Lower case of a power module, 20,000 a year. Datum: sink face centre, z up, mm.
- Copper base 50 × 92 × 7. M5 heads at (±19, ±40). M3 taps at (±19.3, 0), (19.3, 29), (−19.3, −29). Locating holes 4.2 × 3 deep at (−19.3, 29), (19.3, −29).
- Stacks at y ±17.5: ceramics 28 across with 32 × 0.7 brims, on the base; 30 mm live discs, z 11.7 to 16.5; M4 screws on 26 mm squares; clamp plates from z 27.2, ear radius 3.8.
- Live risers 16 × 2 at (19.5, −17.5), (−19.5, 17.5).
- Midpoint strap 19 wide: underside z 9, riser y −41, busbar face z 30, underside 28. M8 nut at y −60, 9 Nm, screw reach 13. Nicks 2.4 × 2 deep at y −50.
- Cover above z 32.5.
- Control tabs at x 3.35 and 8.85, y 41.8: shoulders z 31, shanks 2.6 × 0.8 × 4, 40 N.

Screws earthed: 2,500 V. 120 °C, V-0.

Heat, flame rating and many small insulating features point to injection moulded PBT-GF30 V0, with 2 mm outer walls.

The body narrows to 26 mm necks at both ends, which leaves 5.5 mm radius round the M5 screws. Sleeves 6.6 mm across insulate the clamp screws and centre the 30 mm discs. The 1 mm floor laps 1.75 mm over each ceramic brim, so the brims can be cemented under it. Two pegs and four screw pads locate the case on the base, over a 0.8 mm adhesive bed.

The nose is cored from below. Its hexagonal pocket, 13.4 mm across flats, stops the nut, and a closed well gives the screw 15 mm. The deck lies 0.3 mm below the strap, so the nose can't lift the strap's foot. Pegs in the nicks take busbar push and pull.

At the rear, a bridge 3 mm thick grips the tab shanks. A rebate round the top takes the cover's lip.

The part in CadQuery (millimetres):

```python
"""Housing."""

from math import cos, radians, tan

import cadquery as cq

BASE_L = 92
BASE_T = 7
PEG_HOLE = 4.2
STACK_Y, NOSE_Y = 17.5, -60
TONGUE_TOP = 30
STRAP_T = 2
STRAP_W = 16
RISER_X = 19.5
TONGUE_W = 19
NICK_Y, NICK_W, NICK_DEPTH = 10, 2.4, 2
RISER_Y = -41
POCKET_AF = 13.4
POCKET_DEPTH = 7.2
WELL_D, SCREW_ROOM = 9, 15  # takes 14.5 of screw under the busbar face
WALL, THIN_WALL, DRAFT, RIB_DRAFT, EDGE_R = 2, 1.5, 1, 0.5, 0.5
BODY_W, BODY_L, NECK_W, BAY_R, CORNER_R = 50, 69, 26, 6, 1
FRAME_FRONT, FRONT, REAR, SEAM = -47, -48.5, 46.5, 32.5
NOSE_TIP, NOSE_TOP, NOSE_R, RAMP = -69.5, 29.6, 2, 2
CHIN_TIP, CHIN_ROOT = 16.5, 13
PLAY = 0.2
RIM = 1.1
LIP_H = 1.5
GLUE_GAP = 0.25
BEAD_H, FLOOR_T, EAR_ROOM, BED_GAP = 0.8, 1, 0.5, 0.3
SLEEVE_D, SLEEVE_BORE, SLEEVE_TOP, SLEEVE_DRAFT = 6.6, 4.4, 20, 0.6
WEB_X, WEB_Y, WEB_D = 14.5, 33, 4.5  # webs from the outer sleeves to the wall
HOLD_X, HOLD_Y, HOLD_PAD, HOLD_TOP, HOLD_HOLE, PEG_L = 19.3, 29, 6.8, 9.5, 3.4, 2.5  # screws and pegs into the base
BRIDGE_FRONT, BRIDGE_TOP, BRIDGE_T = 37.5, 31, 3
SOCKET_X = 6.1
SOCKET_Y = 41.8
SOCKET_W = 10.6
SOCKET_L = 6.4
TAB_T = 0.8
TAB_PITCH = 5.5
SHANK_W = 2.6
CERAMIC_D = 28
CERAMIC_T = 2
BUFFER_T = 1.5
CHIP_T = 0.5
PRESS_T = 3.5
THRUST_T = 2.5
DISC_T = 1.5
DISC_CONE = 0.65
DISCS, DISC_TRAVEL = 3, 0.49  # disc springs under each clamp plate, nested, each giving 2840 N at this travel
CLAMP_PITCH = 26
EAR_R = 3.8
FLOOR_Z = BASE_T + BEAD_H
LOW_FOOT = BASE_T + CERAMIC_T
LOW_BUFFER = LOW_FOOT + STRAP_T
CHIP_Z = LOW_BUFFER + BUFFER_T
HIGH_BUFFER = CHIP_Z + CHIP_T
HIGH_FOOT = HIGH_BUFFER + BUFFER_T
PRESS_Z = HIGH_FOOT + STRAP_T
THRUST_Z = PRESS_Z + PRESS_T
DISC_Z = THRUST_Z + THRUST_T
CLAMP_Z = DISC_Z + DISCS * DISC_T + DISC_CONE - DISC_TRAVEL
TONGUE_Z = TONGUE_TOP - STRAP_T
DECK = TONGUE_Z - BED_GAP  # so that the nose can't lift the foot of the midpoint strap
STACKS = [(0, -STACK_Y), (0, STACK_Y)]
SCREWS = [
    (x, stack_y + y)
    for _, stack_y in STACKS
    for x in (-CLAMP_PITCH / 2, CLAMP_PITCH / 2)
    for y in (-CLAMP_PITCH / 2, CLAMP_PITCH / 2)
]
HOLDS = [(side * HOLD_X, side * y) for side in (-1, 1) for y in (0, HOLD_Y)]
PEGS = [(side * HOLD_X, -side * HOLD_Y) for side in (-1, 1)]
TAB_XS = [SOCKET_X - TAB_PITCH / 2, SOCKET_X + TAB_PITCH / 2]


def level(z):
    return cq.Workplane("XY", origin=(0, 0, z))


def rounded_rect(width, length, radius):
    return cq.Sketch().rect(width, length).vertices().fillet(radius)


def case_plan(inset, front, rear):
    """Outline of the case: a body with necks between the bays of the fixing screws."""
    neck, x, y = NECK_W / 2 - inset, BODY_W / 2 - inset, BODY_L / 2 - inset
    front, rear = front + inset, rear - inset
    return (
        cq.Sketch()
        .polygon([
            (-neck, front), (neck, front), (neck, -y), (x, -y), (x, y), (neck, y),
            (neck, rear), (-neck, rear), (-neck, y), (-x, y), (-x, -y), (-neck, -y),
            (-neck, front),
        ])
        .vertices("not (<X or >X or <Y or >Y)")
        .fillet(BAY_R + inset)
        .reset()
    )


def case_block(inset, bottom):
    """Drafted block with the outline of the case, from the seam down."""
    drop = SEAM - bottom
    shrink = drop * tan(radians(DRAFT))
    return (
        level(SEAM)
        .placeSketch(
            case_plan(inset, FRAME_FRONT, REAR),
            case_plan(inset + shrink, FRAME_FRONT, REAR).moved(cq.Location((0, 0, -drop))),
        )
        .loft()
    )


def hexagon(z, across_flats):
    return level(z).polygon(6, across_flats / cos(radians(30)))


def nut_pocket(top, busbar):
    """Room for a captive nut, and the closed well for the screw's tip."""
    nut = hexagon(top, POCKET_AF).extrude(-POCKET_DEPTH, taper=RIB_DRAFT)
    well = level(top).circle(WELL_D / 2).extrude(busbar - SCREW_ROOM - top, taper=RIB_DRAFT)
    return nut.union(well).rotate((0, 0, 0), (0, 0, 1), 30)


def nut_boss(top, busbar):
    # The walls round a nut pocket and its well
    nut = hexagon(top - WALL, POCKET_AF + 2 * WALL).extrude(-POCKET_DEPTH, taper=DRAFT)
    well = level(top).circle(WELL_D / 2 + WALL).extrude(busbar - SCREW_ROOM - THIN_WALL - top, taper=DRAFT)
    return nut.union(well).rotate((0, 0, 0), (0, 0, 1), 30)


def nose_plan(inset):
    back = FRAME_FRONT + WALL
    return (
        cq.Sketch()
        .push([(0, (NOSE_TIP + back) / 2)])
        .rect(NECK_W - 2 * inset, back - NOSE_TIP - 2 * inset)
        .reset()
        .vertices("<Y")
        .fillet(NOSE_R - inset)
        .reset()
    )


def nose():
    """The overhang that carries the midpoint strap, cored out from below."""
    drop = SEAM - CHIN_ROOT
    outside = (
        level(SEAM)
        .placeSketch(
            nose_plan(0),
            nose_plan(drop * tan(radians(DRAFT))).moved(cq.Location((0, 0, -drop))),
        )
        .loft()
    )
    above = (
        cq.Workplane("YZ")
        .polyline([(FRONT, SEAM), (NOSE_TIP, SEAM), (NOSE_TIP, NOSE_TOP), (FRONT - RAMP, NOSE_TOP)])
        .close()
        .extrude(NECK_W, both=True)
    )
    below = (
        cq.Workplane("YZ")
        .polyline([(NOSE_TIP, CHIN_TIP), (NOSE_TIP, CHIN_ROOT), (FRONT, CHIN_ROOT)])
        .close()
        .extrude(NECK_W, both=True)
    )
    part = (
        outside.cut(above)
        .cut(below)
        .edges()
        .filter(lambda e: NOSE_TOP - PLAY < e.Center().z < SEAM - PLAY)
        .fillet(EDGE_R)
    )
    core_front = NOSE_TIP + WALL
    core_plan = (
        cq.Sketch()
        .push([(0, (core_front + FRAME_FRONT) / 2)])
        .rect(NECK_W - 2 * WALL, FRAME_FRONT - core_front)
        .reset()
        .vertices()
        .fillet(CORNER_R)
        .reset()
        .push([(0, core_front + WELL_D / 2)])
        .rect(WELL_D, WELL_D, mode="s")
        .reset()
    )
    core = level(CHIN_ROOT).placeSketch(core_plan).extrude(DECK - WALL - CHIN_ROOT, taper=RIB_DRAFT)
    return (
        part.cut(core)
        .union(nut_boss(DECK, TONGUE_TOP).translate((0, NOSE_Y, 0)))
        .cut(nut_pocket(DECK, TONGUE_TOP).translate((0, NOSE_Y, 0)))
        .intersect(outside)
    )


housing = case_block(0, BASE_T).union(nose()).cut(case_block(WALL, FLOOR_Z + FLOOR_T))

# The floor laps over the brims of the ceramics; its sleeves insulate the clamp screws and centre the stacks
housing = housing.cut(level(FLOOR_Z).pushPoints(STACKS).circle(CERAMIC_D / 2 + GLUE_GAP).extrude(FLOOR_T))
sleeve_plan = (
    cq.Sketch()
    .push(SCREWS)
    .circle(SLEEVE_D / 2)
    .reset()
    .rarray(2 * WEB_X, 2 * WEB_Y, 2, 2)
    .circle(WEB_D / 2)
    .reset()
    .clean()
)
housing = housing.union(level(FLOOR_Z).placeSketch(sleeve_plan).extrude(SLEEVE_TOP - FLOOR_Z, taper=SLEEVE_DRAFT))

# Bridge for the control tabs, cored from below, and ribs that guide the two risers
bridge_plan = (
    case_plan(RIM, FRAME_FRONT, REAR)
    .push([(0, (BRIDGE_FRONT + REAR) / 2)])
    .rect(BODY_W, REAR - BRIDGE_FRONT, mode="i")
    .reset()
)
housing = housing.union(level(BASE_T).placeSketch(bridge_plan).extrude(BRIDGE_TOP - BASE_T, taper=RIB_DRAFT))
rib_x = RISER_X - STRAP_T / 2
rib_l = BODY_W / 2 - RIM - rib_x
rib_pitch = STRAP_W + THIN_WALL + 2 * PLAY
ribs = (
    level(BASE_T)
    .pushPoints([
        (side * (rib_x + rib_l / 2), -side * STACK_Y + y)
        for side in (-1, 1)
        for y in (-rib_pitch / 2, rib_pitch / 2)
    ])
    .rect(rib_l, THIN_WALL)
    .extrude(BRIDGE_TOP - BASE_T, taper=RIB_DRAFT)
)
housing = housing.union(ribs)
socket = (
    cq.Workplane("XY", origin=(0, SOCKET_Y, BASE_T))
    .placeSketch(rounded_rect(2 * SOCKET_W, SOCKET_L - WALL, CORNER_R))
    .extrude(BRIDGE_TOP - BRIDGE_T - BASE_T, taper=RIB_DRAFT)
)
tabs = level(BRIDGE_TOP).pushPoints([(x, SOCKET_Y) for x in TAB_XS]).rect(TAB_T, SHANK_W).extrude(-BRIDGE_T)
housing = housing.cut(socket).cut(tabs)

# Bed of silicone adhesive under the floor, pads for the housing screws, and pegs into the base
bead = level(BASE_T).placeSketch(case_plan(THIN_WALL, -BASE_L / 2, BASE_L / 2)).extrude(BEAD_H)
pads = (
    level(BASE_T)
    .pushPoints(HOLDS + PEGS)
    .rect(HOLD_PAD, HOLD_PAD)
    .extrude(HOLD_TOP - BASE_T)
    .edges("|Z")
    .fillet(CORNER_R)
)
pegs = level(BASE_T).pushPoints(PEGS).circle((PEG_HOLE - PLAY) / 2).extrude(-PEG_L, taper=DRAFT)
housing = housing.cut(bead).union(pads).union(pegs)
for points, diameter in ((SCREWS, SLEEVE_BORE), (HOLDS, HOLD_HOLE)):
    bores = level(BASE_T).pushPoints(points).circle(diameter / 2).extrude(SLEEVE_TOP - BASE_T, taper=-SLEEVE_DRAFT)
    housing = housing.cut(bores)

# Room for the ears of the clamp plates
ears = (
    level(CLAMP_Z - WALL)
    .rarray(CLAMP_PITCH, 2 * STACK_Y + CLAMP_PITCH, 2, 2)
    .circle(EAR_R + EAR_ROOM)
    .extrude(SEAM - CLAMP_Z + WALL, taper=-RIB_DRAFT)
)
housing = housing.cut(ears)

# Rebate for the cover's lip, and the bed of the midpoint strap
rebate = level(SEAM).placeSketch(case_plan(RIM, FRONT, REAR)).extrude(-LIP_H)
spread = 2 * (SEAM - DECK) * tan(radians(DRAFT))
bed = (
    level(SEAM)
    .center(0, (NOSE_TIP + RISER_Y) / 2)
    .rect(TONGUE_W + 2 * PLAY + spread, RISER_Y - NOSE_TIP + spread)
    .extrude(DECK - SEAM, taper=DRAFT)
)
housing = housing.cut(rebate).cut(bed)

# Pegs in the nicks of the midpoint strap take the busbar's push and pull
nick_pegs = (
    level(DECK)
    .pushPoints([(side * TONGUE_W / 2, NOSE_Y + NICK_Y) for side in (-1, 1)])
    .slot2D(2 * (NICK_DEPTH - PLAY), NICK_W - 2 * PLAY)
    .extrude(NOSE_TOP - DECK)
)
housing = housing.union(nick_pegs)

result = housing
```
